- Guides the parting punch of a progressive die where it passes through the sprung stripper, and pushes the strip off it.
- Datum: punch axis, x towards the incoming strip. The punch measures 13 mm along x and 22 mm across, and needs guiding within 0.05 mm a side.
- The stripper is soft steel, 28 mm thick. It ends at x = −24 mm and has an 8 mm pilot bore from x = 70 mm. A pocket can be cut between them; the insert must lie flush with the strip face.
- The strip carries ribs 10 mm wide, 44 mm long across the strip and 1.5 mm high, centred at x = 24 and 50 mm. They must not be pressed.
- The punch cuts two 22 mm edges in 1.2 mm steel of 350 MPa shear strength: 18.5 kN. Allow 10% for stripping.
- Oil mist, 40 to 60 strokes a minute, at least 40,000 strokes between regrinds.
- Twelve a year.

A soft stripper would wear at the punch, so a small block of hardened O1 does the guiding. It measures 60 × 44 × 15 mm and leaves 13 mm of stripper behind it.

The block is milled, tapped, hardened and ground. The wire then cuts outline and window in one holding, which keeps the window true to the flanks that locate the block. The window is 13.1 × 22.1 mm, 0.05 mm a side round the punch. The wall is 7.45 mm at the outer end and 10.95 mm at the sides.

A groove 14 mm wide and 6 mm deep crosses the face at x = 24 mm and clears the first rib by 2 mm a side. A step of the same depth at the inner end clears the second.

One M6 thread between them, at x = 37 mm, takes a screw from behind, so no screw head interrupts the strip face. Stripping force, 10% of 18.5 kN or 1.9 kN, presses the block into its pocket; the screw only keeps it there.

The model, in CadQuery:

```python
"""Parting insert, in the die's own x and y: the punch axis stands at x = -475, y = 0. z counts from the block's back, and the strip face lies up, at z = 15."""

import cadquery as cq


class Rect:
    def __init__(self, x, y, length, width, radius=0):
        self.x, self.y = x, y
        self.length, self.width, self.radius = length, width, radius


def span(x0, x1, y0, y1, radius=0):
    return Rect((x0 + x1) / 2, (y0 + y1) / 2, x1 - x0, y1 - y0, radius)


def grown(rect, by):
    return Rect(rect.x, rect.y, rect.length + 2 * by, rect.width + 2 * by, rect.radius + by)


PITCH, FIRST_STATION = 74, 450
STATION = [FIRST_STATION - n * PITCH for n in range(14)]
BETWEEN = [x - PITCH / 2 for x in STATION]
RIB_OFFSETS = (-13, 13)
RELIEF_DEPTH = 6
RELIEFS = [Rect(x + dx, 0, 14, 48, 6.5) for x in STATION[1:] for dx in RIB_OFFSETS]
EDGE = 0.5
BYPASS = 0.5  # where two cuts meet, one steps across the other, and leaves neither cusp nor sliver
SLIT_PUNCH = Rect(BETWEEN[6], 44, 12, 69, 1)
PARTING_PUNCH = Rect(BETWEEN[12], 0, SLIT_PUNCH.length + 2 * BYPASS, 22, 1)
WINDOW_PLAY = 0.05
INSERT_T = 15
PARTING_INSERT, PARTING_INSERT_SCREW = span(-489, -429, -22, 22, 5), (STATION[12], 0)
PARTING_RELIEFS = [r for r in RELIEFS if abs(r.x - STATION[12]) < PITCH / 2]


def prism(r, z, height):
    return (
        cq.Workplane("XY", origin=(r.x, r.y, z))
        .rect(r.length, r.width)
        .extrude(height)
        .edges("|Z")
        .fillet(r.radius)
    )


part = prism(PARTING_INSERT, 0, INSERT_T).faces(">Z").edges().chamfer(EDGE)
for relief in PARTING_RELIEFS:
    part = part.cut(prism(relief, INSERT_T, -RELIEF_DEPTH))
part = part.cut(prism(grown(PARTING_PUNCH, WINDOW_PLAY), 0, INSERT_T))
screw_hole = cq.Workplane("XY").pushPoints([PARTING_INSERT_SCREW]).circle(6 / 2).extrude(INSERT_T)

result = part.cut(screw_hole)
```
